- Top cover of a palm-sized indoor toy quadcopter, and the part a buyer sees first; lifts off for repair, lets the electronics' heat out. Air up to 40 C.
- Datum: floor, midway between the rotors; x left, y tail, z up.
- Sits on a deck at z 16 with corners at |x| 12, y -8; 17.5, -6; 17.5, 5.5; 12, 6.5.
- Deck hooks: 7.4 wide about y -0.3, barbs from |x| 17.75 to 18.65, undersides at z 19.5.
- Front arms cross at y -12: 4.1 wide, top z 21.3. Rear arms: 4.1 round about y 12, z 20, turning 90 degrees.
- Inside: board to |x| 16.1, z 20; plugs to z 21.4; hinge cover to z 22.8 at y 12; antenna wire to z 25.9 near x -2.5, y -15 to 13.
- A lock's heel at y 15.8 to 17.7, top z 19.1 with its spring relaxed, must not be pulled higher.
- Whole craft: 32 high at most.
- 100,000 a year, cheaply tooled.

The part that a buyer sees first should be glossy. That and the snap fit point to ABS from a polished mould. The shell is 0.9 mm thick, down to about 0.65 mm along the spine's rounded ridges, with 2 degrees of draft, and its highest line is at z 28.

The antenna needs height only along the middle, so a narrow spine covers it and the shoulders stay lower. Four arches, open at the rim, let the canopy drop over the arms from above. The rear ones are 4.8 mm wide at the top, for arms that turn inside them.

Each shoulder has three slots, about 1.3 mm wide, for the heat. They also save two slides in the mould: the blades that form them reach down to z 19.5 and shape the tops of three small ledges on the side wall. The deck's hooks bite 0.75 mm over these ledges.

Under the tail a rib ends 0.1 mm above the heel's relaxed height, so the lock can't be pulled up beyond it.

The ledges and this rib are 0.6 mm thick at the root, two thirds of the shell behind them, which is the usual limit. At 1 mm and 1.1 mm they would be thicker than the shell, and sink marks would show in the gloss. A plain 0.6 mm blade would bend easily, so the rib is a T, 3 mm across, which keeps it stiff.

The part in CadQuery (millimetres):

```python
"""Canopy."""

import math
import cadquery as cq

DRAFT = 1
SHUT_OFF = 3
HINGE_Y, HINGE_Z = 12, 20
CELL_Y = -0.5
BAY_L = 32.6
BAY_REAR = CELL_Y + BAY_L / 2
HOOK_Z = 19.5
HEEL_Z, HEEL_T = 17.8, 1.3  # underside and thickness of the lock's heel
TAB_Y = 17.7
SHELL, RIM_Z, SHELL_DRAFT = 0.9, 16, 2
RIDGE_X, CREASE_X, RIDGE_R, CREASE_R = 3.4, 6, 2.5, 1.5
RIDGE = [(-29, 15), (-27.1, 19.2), (-25.3, 22.5), (-23.1, 24.7), (-19.4, 25.8), (-12, 27), (-3, 28), (5, 28), (13.6, 26.6), (22.1, 23.7)]
CREASE = [(-25, 15), (-23.6, 18), (-22.3, 20.3), (-20.6, 21.6), (-17.5, 22.4), (-10.5, 23.4), (-2.5, 23.7), (5, 23.6), (12.5, 22.8), (19.2, 21.3)]
SHOULDER = [(5, -19.3), (12.2, -8.4), (19.9, -5.6), (19.9, 5.4), (12.3, 6.9), (5, 19.3)]
SHOULDER_R, SHOULDER_EDGE_R = 1.4, 0.5
DOME_R, DOME_Y, DOME_TOP = 75, 1, 24.4
BLISTER = [(4, 25.1, 42), (9.3, 24.9, 26), (12.6, 22.7, 16)]  # x, crown height, crown radius
BLISTER_Y, BLISTER_BLEND_R, SPINE_BLEND_R = 0.5, 3, 1.2
VENT_FROM, VENT_TO, VENT_W, VENT_PITCH, VENT_Y = 14.7, 18.95, 1.3, 2.8, -0.3
LEDGE_X, HEEL_RIB_ROOT, HEEL_RIB_W = 17.9, 25.1, 3
FITTING_T = 0.6  # ledges and heel rib: two thirds of the shell, against sink marks
DIMPLE, DIMPLE_R, DIMPLE_DEPTH = (7.9, -11.3), 1.5, 0.45
FRONT_ARCH_W, FRONT_ARCH_TOP, FRONT_ARCH_R = 5.2, 21.5, 2.3
REAR_ARCH_W, REAR_ARCH_TOP, REAR_ARCH_R = 4.8, 22.3, 1.8


def lean(height, degrees=DRAFT):
    return height * math.tan(math.radians(degrees))


def both_sides(half):
    return [*half, *((-x, y) for x, y in reversed(half))]


def nearest_pair(x, y, z):
    """Selects the edge nearest to a point and its twin on the other side."""
    return cq.selectors.NearestToPointSelector((x, y, z)) + cq.selectors.NearestToPointSelector((-x, y, z))


def rib(x0, x1, y0, y1, z0, z1, draft=DRAFT):
    """A drafted block that is x0 to x1 by y0 to y1 at z0 and narrows toward z1."""
    dz = lean(abs(z1 - z0), draft)
    return (
        cq.Workplane("XY", origin=((x0 + x1) / 2, (y0 + y1) / 2, z0))
        .rect(x1 - x0, y1 - y0)
        .workplane(offset=z1 - z0)
        .rect(x1 - x0 - 2 * dz, y1 - y0 - 2 * dz)
        .loft(ruled=True)
    )


def moved_in(points, distance):
    """A side line of the canopy, moved toward the inside."""
    moved = []
    for k, (y, z) in enumerate(points):
        (y0, z0), (y1, z1) = points[max(k - 1, 0)], points[min(k + 1, len(points) - 1)]
        run = math.hypot(y1 - y0, z1 - z0)
        moved.append((y + distance * (z1 - z0) / run, z - distance * (y1 - y0) / run))
    return moved


def spine_section(x, line, inset):
    """The spine's side outline along its ridge or its crease: the line, the tail and the base."""
    line = moved_in(line, inset * (1 if line is RIDGE else 0.45))
    line[-1] = (line[-1][0] - inset * 0.9, line[-1][1] + inset * 0.3)
    tail = (line[-1][0] + lean(line[-1][1] - line[0][1], 2 * SHELL_DRAFT), line[0][1])
    points = [cq.Vector(x * (1 - (inset + lean(z - HINGE_Z, SHELL_DRAFT)) / CREASE_X), y, z) for y, z in (*line, tail)]
    steps = [0]
    for a, b in zip(RIDGE, RIDGE[1:]):
        steps.append(steps[-1] + math.dist(a, b))
    return cq.Wire.assembleEdges([
        cq.Edge.makeSpline(points[:-1], parameters=steps),
        cq.Edge.makeLine(points[-2], points[-1]),
        cq.Edge.makeLine(points[-1], points[0]),
    ])


def spine(inset):
    sections = [spine_section(x, line, inset) for x, line in ((-CREASE_X, CREASE), (-RIDGE_X, RIDGE), (RIDGE_X, RIDGE), (CREASE_X, CREASE))]
    part = cq.Workplane(obj=cq.Solid.makeLoft(sections, True))
    if not inset:
        for x, radius in ((RIDGE_X, RIDGE_R), (CREASE_X, CREASE_R)):
            part = (
                part.edges()
                .filter(lambda e: abs(abs(e.Center().x) - x) < 0.35 and e.Length() > 30 and e.Center().z > RIM_Z)
                .fillet(radius)
            )
    return part


def blister_section(side, row, inset):
    x, crown, radius = row
    drop = 2.8
    half = math.sqrt(drop * (2 * radius - drop))
    z = crown - inset
    return (
        cq.Workplane("YZ", origin=(side * (x - inset * 0.3), 0, 0))
        .moveTo(BLISTER_Y - half, z - drop)
        .threePointArc((BLISTER_Y, z), (BLISTER_Y + half, z - drop))
        .close()
        .val()
    )


def shoulder_section(z, inset):
    inset += lean(z - RIM_Z, SHELL_DRAFT)
    wire = cq.Workplane("XY", origin=(0, 0, z)).polyline(both_sides(SHOULDER)).close().offset2D(-inset, "intersection").val()
    face = cq.Face.makeFromWires(wire)
    face = face.fillet2D(SHOULDER_R - inset, [v for v in face.Vertices() if not CREASE_X < abs(v.X) < VENT_FROM])
    face = face.fillet2D(SHOULDER_R / 2 + inset, [v for v in face.Vertices() if CREASE_X < abs(v.X) < VENT_FROM])
    return face.outerWire()


def dome_z(x, y):
    return DOME_TOP - DOME_R + math.sqrt(DOME_R ** 2 - x * x - (y - DOME_Y) ** 2)


def canopy_body(inset):
    """The canopy as a solid, down past its rim; with an inset, the room inside."""
    # Shoulders under a shallow dome
    shoulders = cq.Solid.makeLoft([shoulder_section(z, inset) for z in (RIM_Z - 2, DOME_TOP + 1)], True)
    dome = cq.Workplane(cq.Plane((0, DOME_Y, DOME_TOP - DOME_R), (0, 0, -1), (0, -1, 0))).sphere(DOME_R - inset)
    body = cq.Workplane(obj=shoulders).intersect(dome)
    if not inset:
        body = body.faces("%SPHERE").edges().fillet(SHOULDER_EDGE_R)

    # Blisters and spine, blended into the shoulders
    room = cq.Workplane(obj=cq.Solid.extrudeLinear(shoulder_section(RIM_Z, inset + 0.4), [], cq.Vector(0, 0, DOME_TOP)))
    for side in (1, -1):
        blister = cq.Workplane(obj=cq.Solid.makeLoft([blister_section(side, row, inset) for row in BLISTER], True))
        if not inset:
            blister = (
                blister.edges()
                .filter(lambda e: abs(abs(e.Center().x) - BLISTER[1][0]) < 0.1 and e.positionAt(0.5).z > DOME_TOP)
                .fillet(BLISTER_BLEND_R)
            )
        body = body.union(blister.intersect(room))
    if not inset:
        # the outer end of each blister's foot
        body = body.edges(nearest_pair(11.3, BLISTER_Y, 23.5)).fillet(BLISTER_BLEND_R)
    body = body.union(spine(inset))
    if not inset:
        # where the spine's flanks meet the blisters
        body = body.edges(nearest_pair(5.2, 1, 24.5)).fillet(SPINE_BLEND_R)
    for side in (1, -1):
        center = (side * DIMPLE[0], DIMPLE[1], dome_z(*DIMPLE) + DIMPLE_R - DIMPLE_DEPTH)
        body = body.cut(cq.Workplane(cq.Plane(center, (0, 0, 1), (0, -1, 0))).sphere(DIMPLE_R + inset * 0.8))
    return body


def canopy_arches():
    """Where the four arms pass through the canopy's rim."""
    def arch(x, y, width, top, corner, length):
        foot = width / 2 + lean(top - RIM_Z + 1, SHUT_OFF)
        return (
            cq.Workplane("YZ", origin=(x, y, 0))
            .polyline([(-foot, RIM_Z - 1), (foot, RIM_Z - 1), (width / 2, top), (-width / 2, top)])
            .close()
            .extrude(length)
            .edges("|X and >Z")
            .fillet(corner)
        )
    front = arch(CREASE_X + 0.6, -HINGE_Y, FRONT_ARCH_W, FRONT_ARCH_TOP, FRONT_ARCH_R, 6)
    rear = arch(CREASE_X + 0.2, HINGE_Y, REAR_ARCH_W, REAR_ARCH_TOP, REAR_ARCH_R, 5.8)
    return front.union(rear).mirror("YZ", union=True)


def canopy_vents():
    vent = rib(VENT_FROM + 0.15, VENT_TO - 0.1, -VENT_W / 2 + 0.13, VENT_W / 2 - 0.13, HOOK_Z, DOME_TOP, -SHUT_OFF)
    vents = cq.Workplane("XY")
    for k in (-1, 0, 1):
        vents = vents.union(vent.translate((0, VENT_Y + k * VENT_PITCH, 0)))
    return vents.mirror("YZ", union=True)


def canopy_fittings():
    """A ledge under each vent for the frame's hooks, and the rib that stops the lock's heel from above."""
    wall_x = SHOULDER[2][0] - SHELL / 2
    fittings = cq.Workplane("XY")
    for k in (-1, 0, 1):
        fittings = fittings.union(
            cq.Workplane("XZ", origin=(0, VENT_Y + k * VENT_PITCH + FITTING_T / 2, 0))
            .polyline([(wall_x, HOOK_Z - 2), (wall_x, HOOK_Z), (LEDGE_X, HOOK_Z), (LEDGE_X, HOOK_Z - 0.3)])
            .close()
            .extrude(FITTING_T)
        )
    fittings = fittings.mirror("YZ", union=True)
    # The rib is a T; half a degree of draft leaves its webs 0.5 thick at the tip
    for half, y0, y1 in ((HEEL_RIB_W / 2, TAB_Y - 0.2 - FITTING_T, TAB_Y - 0.2), (FITTING_T / 2, BAY_REAR, TAB_Y - 0.5)):
        fittings = fittings.union(rib(-half, half, y0, y1, HEEL_RIB_ROOT, HEEL_Z + HEEL_T + 0.1, 0.5))
    return fittings


def make_canopy():
    below_rim = cq.Workplane("XY", origin=(0, 0, RIM_Z - 10)).box(100, 100, 10, centered=(True, True, False))
    return (
        canopy_body(0)
        .cut(below_rim)
        .cut(canopy_body(SHELL))
        .cut(canopy_arches())
        .cut(canopy_vents())
        .union(canopy_fittings())
    )


result = make_canopy()
```
